An 80 kN press actuator hangs in its frame by this flange alone. Pressing tries to lift it off the frame plate.

Requirements, measured from the face that lies on the frame:
- Frame plate: bore 198 mm, which must centre the actuator; four M16, evenly spaced on a 245 mm circle.
- Actuator tube: seat 177.92 mm across, with a shoulder of 180 mm, 30 mm behind the face. The joint to the tube must be rigid and permanent, and anything in front of the face must fit the frame's bore.
- Load: 85 kN at most, along the axis, ten million times.
- An M8 point for the frame's earth strap, reachable from one side.
- Factory air with oil mist; 80 a year.

Load and permanent joint point to a weldable plate: S355, flame-cut, milled square and turned on both sides. Pilot and face are ground after welding, when the plate has finished moving.

The plate is 200 mm square and 26 thick. Each bolt pulls 21.3 kN at 33.5 mm from the tube. Across the corner, 105 mm wide there, that bends it with 6 × 21,300 × 33.5 / (105 × 26²) = 60 MPa. The 17.5 mm holes keep 4.6 mm to the edges.

In front stands a pilot of 197.92 mm, 4 high, which centres in the frame. Its end face also takes the front weld: an 8 mm fillet reaches 194 mm and stays inside the frame's bore. Behind, a collar 4 high rests on the tube's shoulder and takes the rear weld. It is 206 mm across, cut flat at the plate's sides.

The bore is 178, so the flange slides on with 0.08 mm of play. The earth thread sits in one edge, 71 mm off the middle.

CAD program (CadQuery, mm):

```python
"""Mounting flange."""

import math
import cadquery as cq

PITCH = {2: 0.4, 4: 0.7, 5: 0.8, 6: 1, 8: 1.25, 10: 1.5, 24: 3}
TAP_DRILL = {2: 1.6, 4: 3.3, 5: 4.2, 6: 5, 8: 6.8, 10: 8.5, 24: 21}
DRILL_POINT, RUN_OUT = 140, 3  # blind holes are drilled three pitches past the thread
RUNNING_PLAY = 0.08
EDGE = 0.5
FLANGE_SEAT = 178
FLANGE_W = 200
FLANGE_T = 26
FLANGE_CORNER = 2
PILOT_D = 198
PILOT_H = 4
COLLAR_D = 206
FLANGE_CIRCLE, FLANGE_HOLE = 245, 17.5  # four M16 into the press frame
EARTH_Y, EARTH_TAP = -71, 10


def tapped(size, depth):
    """A blind tapped hole down from the origin, with its drilled end."""
    drilled = depth + RUN_OUT * PITCH[size]
    point = TAP_DRILL[size] / 2 / math.tan(math.radians(DRILL_POINT / 2))
    outline = [(0, 0), (size / 2, 0), (size / 2, -depth), (TAP_DRILL[size] / 2, -depth), (TAP_DRILL[size] / 2, -drilled), (0, -drilled - point)]
    return cq.Workplane("XZ").polyline(outline).close().revolve(360, (0, 0, 0), (0, 1, 0))


FLANGE_FOOT = -FLANGE_T - PILOT_H
PILOT_R = (PILOT_D - RUNNING_PLAY) / 2
FLANGE_SECTION = [
    (COLLAR_D / 2, FLANGE_FOOT),
    (COLLAR_D / 2, -FLANGE_T),
    (0.75 * FLANGE_W, -FLANGE_T),
    (0.75 * FLANGE_W, 0),
    (PILOT_R, 0),
    (PILOT_R, PILOT_H - EDGE),
    (PILOT_R - EDGE, PILOT_H),
    (FLANGE_SEAT / 2, PILOT_H),
    (FLANGE_SEAT / 2, FLANGE_FOOT + EDGE),
    (FLANGE_SEAT / 2 + EDGE, FLANGE_FOOT),
]

square = (
    cq.Workplane("XY")
    .rect(FLANGE_W, FLANGE_W)
    .extrude(-FLANGE_FOOT, both=True)
    .edges("|Z")
    .fillet(FLANGE_CORNER)
)
holes = (
    cq.Workplane("XY")
    .polarArray(FLANGE_CIRCLE / 2, 45, 360, 4)
    .circle(FLANGE_HOLE / 2)
    .extrude(-2 * FLANGE_FOOT, both=True)
)
# protective earth, M8
earth = (
    tapped(8, EARTH_TAP)
    .rotate((0, 0, 0), (0, 1, 0), -90)
    .translate((-FLANGE_W / 2, EARTH_Y, -FLANGE_T / 2))
)

flange = (
    cq.Workplane("XZ")
    .polyline(FLANGE_SECTION)
    .close()
    .revolve(360, (0, 0, 0), (0, 1, 0))
    .intersect(square)
    .cut(holes)
    .cut(earth)
)

result = flange
```
